A servo motor inside a robot's elbow lies level and drives a toothed belt upward, to a shaft 70.9 mm above its own axis and 13 mm to one side; this bracket holds it on a guide in which it can be shifted sideways to set the tension. Measured from the motor's axis and flange face, the motor has an 80 mm pilot, an 84 mm square flange and four screw holes for M6 on a 100 mm circle at 45°, and its 52 mm pulley turns in front of the flange. The guide is a groove 26.2 mm wide, running across the motor's axis from the flange face forward, with its floor 48.1 mm below the axis; two M6 screws, 22 mm apart and 17 mm in front of the flange face, come up through that floor by 9.4 mm. The belt pulls with about 190 N at peak besides its pretension, the space is dry, and 120 are needed a year.

Motor face and guide stand at right angles, and the belt runs true only if that angle is right. I mill both from one block of 6061, so no joint lies between them.

The upright plate is 9 mm thick, enough thread for the four M6, and 86 mm wide to back the motor's flange. Its 80 mm bore centres the motor and lets the 52 mm pulley through.

The foot is 26 mm long, which leaves 0.2 mm of play in the groove, and 48 mm wide. It is 10 mm thick to take the 9.4 mm of screw. The bore runs on over the foot and scallops its top by up to 1.9 mm. At the threads, 11 mm off centre, 9.7 mm remain.

The plate's lower edges slope in to the foot's width, and its upper corners are clipped.

The part in build123d (millimetres):

```python
"""J4 motor plate. The origin is where the motor's axis meets its flange face; z points forward along that axis, and y points up."""

import math
from dataclasses import dataclass
from build123d import *

ELBOW_OFFSET = 123
X, Y, Z = Vector(1, 0, 0), Vector(0, 1, 0), Vector(0, 0, 1)
CUT = Mode.SUBTRACT
LEAD = 0.6  # lead-in chamfer of seats and spigots
REAM = 0.2  # what a drill leaves for the reamer
PITCH = {3: 0.5, 4: 0.7, 5: 0.8, 6: 1.0, 8: 1.25, 10: 1.5, 12: 1.75, 20: 1.5}
TAP_DRILL = {3: 2.5, 4: 3.3, 5: 4.2, 6: 5.0, 8: 6.8, 10: 8.5, 12: 10.2, 20: 18.5}
RUN_OUT = 3.5  # pitches drilled beyond a blind thread
POINT = 0.18  # height of a 140 degree drill point, in diameters


def polar(r, angle):
    return r * math.cos(math.radians(angle)), r * math.sin(math.radians(angle))


def spaced(count, first=0):
    return [first + 360 * k / count for k in range(count)]


def around(centre, axis, r, angles):
    """Points on a circle about X (from y to z), Y (from x to z) or Z (from x to y)."""
    u, v = (Y, Z) if axis == X else (X, Z) if axis == Y else (X, Y)
    return [Vector(centre) + u * a + v * b for a, b in (polar(r, angle) for angle in angles)]


def moved(points, by):
    return [Vector(p) + by for p in points]


def rod(at, way, d, start, end):
    return Solid.make_cylinder(d / 2, end - start, Plane(Vector(at) + way * start, z_dir=way))


def cone(at, way, d0, d1, start, end):
    return Solid.make_cone(d0 / 2, d1 / 2, end - start, Plane(Vector(at) + way * start, z_dir=way))


def block(x0, x1, y0, y1, z0, z1):
    return Solid.make_box(x1 - x0, y1 - y0, z1 - z0, Plane((x0, y0, z0)))


def turned(profile, at=(0, 0, 0), way=Z):
    """A body of revolution from (diameter, height) corners."""
    outline = Wire.make_polygon([(d / 2, 0, h) for d, h in profile])
    return Solid.revolve(Face(outline), 360, Axis.Z).moved(Plane(at, z_dir=way).location)


@dataclass
class Holes:
    """Equal holes that enter at the points "at", against the direction "out".
    kind: "through", "blind", "tap" (blind), "tap through", "ream" (blind, H7), "ream through", "seat" (flat, cleared over depth above the point) or "sink"."""
    at: list
    out: Vector
    d: float
    depth: float
    kind: str = "through"

    def solids(self):
        r, deep = self.d, -self.depth
        if self.kind == "seat":
            return [rod(p, self.out, r, 0, self.depth) for p in self.at]
        if self.kind == "sink":
            return [cone(p, self.out, 0.01, r + 1, -r / 2, 0.5) for p in self.at]
        if self.kind == "blind":
            return [turned([(0, 1), (r, 1), (r, deep), (0, deep - POINT * r)], p, self.out) for p in self.at]
        if self.kind in ("tap", "ream"):
            core, end = (TAP_DRILL[r], deep - RUN_OUT * PITCH[r]) if self.kind == "tap" else (r - REAM, deep - 1)
            shape = [(0, 1), (r, 1), (r, deep), (core, deep), (core, end), (0, end - POINT * core)]
            return [turned(shape, p, self.out) for p in self.at]
        return [rod(p, self.out, r, deep - 0.5, 1) for p in self.at]

    def from_behind(self):
        """The same through holes, entered from their other end."""
        return Holes(moved(self.at, self.out * -self.depth), -self.out, self.d, self.depth, self.kind)

    def threads(self):
        """The entries for a bought unit's tapped holes."""
        return [{"male": False, "d": self.d, "pitch": PITCH[self.d], "from": list(p), "to": list(p - self.out * self.depth)} for p in self.at]


@dataclass
class Bore:
    """A round seat or, with no depth, a faced circle. cored: the hole that is there before; above: metal over the mouth; ramp: the lead-in's angle to the axis."""
    at: tuple
    out: Vector
    d: float
    depth: float = 0
    cored: float = 0
    above: float = 0
    lead: float = 0
    ramp: float = 45

    @property
    def lead_depth(self):
        return self.lead / math.tan(math.radians(self.ramp))

    def solids(self):
        mouth = [(self.d + 2 * self.lead, self.above + 0.5), (self.d + 2 * self.lead, 0), (self.d, -self.lead_depth)] if self.lead else [(self.d, self.above + 0.5)]
        return [turned([(0, self.above + 0.5), *mouth, (self.d, -self.depth), (0, -self.depth)], self.at, self.out)]


def machine(*features):
    """Takes the features out of the part being built."""
    add([solid for feature in features for solid in feature.solids()], mode=CUT, clean=False)


J4_MOTOR_Y = 13
J4_PLATE_T = 9
J4_PLATE_Z = 4
J4_FOOT_L, J4_FOOT_HALF, J4_FOOT_T, J4_PLATE_SCREWS, J4_SCREW_X = 26, 24, 10, (-11, 11), 17
J4_CENTRES = 72.06  # set by the belt
J4_MOTOR_Z = ELBOW_OFFSET - math.sqrt(J4_CENTRES ** 2 - J4_MOTOR_Y ** 2)
J4_PLATE_FOOT = J4_PLATE_Z - J4_MOTOR_Z
J4_PLATE_OUTLINE = [(-J4_FOOT_HALF, J4_PLATE_FOOT), (J4_FOOT_HALF, J4_PLATE_FOOT), (43, -42), (43, 40), (39, 44), (-39, 44), (-43, 40), (-43, -42)]
J4_PLATE_BORE = Bore((0, 0, 0), -Z, 80, J4_FOOT_L + 1, lead=LEAD)
J4_PLATE_THREADS = Holes(around((0, 0, 0), Z, 50, spaced(4, 45)), -Z, 6, J4_PLATE_T, "tap through")
J4_PLATE_FOOT_THREADS = Holes([Vector(x, J4_PLATE_FOOT, J4_SCREW_X) for x in J4_PLATE_SCREWS], -Y, 6, J4_FOOT_T, "tap through")

with BuildPart() as plate:
    with BuildSketch():
        Polygon(*J4_PLATE_OUTLINE, align=None)
    extrude(amount=J4_PLATE_T)
    add(block(-J4_FOOT_HALF, J4_FOOT_HALF, J4_PLATE_FOOT, J4_PLATE_FOOT + J4_FOOT_T, 0, J4_FOOT_L))
    machine(J4_PLATE_BORE, J4_PLATE_THREADS, J4_PLATE_FOOT_THREADS)

result = plate.part
```
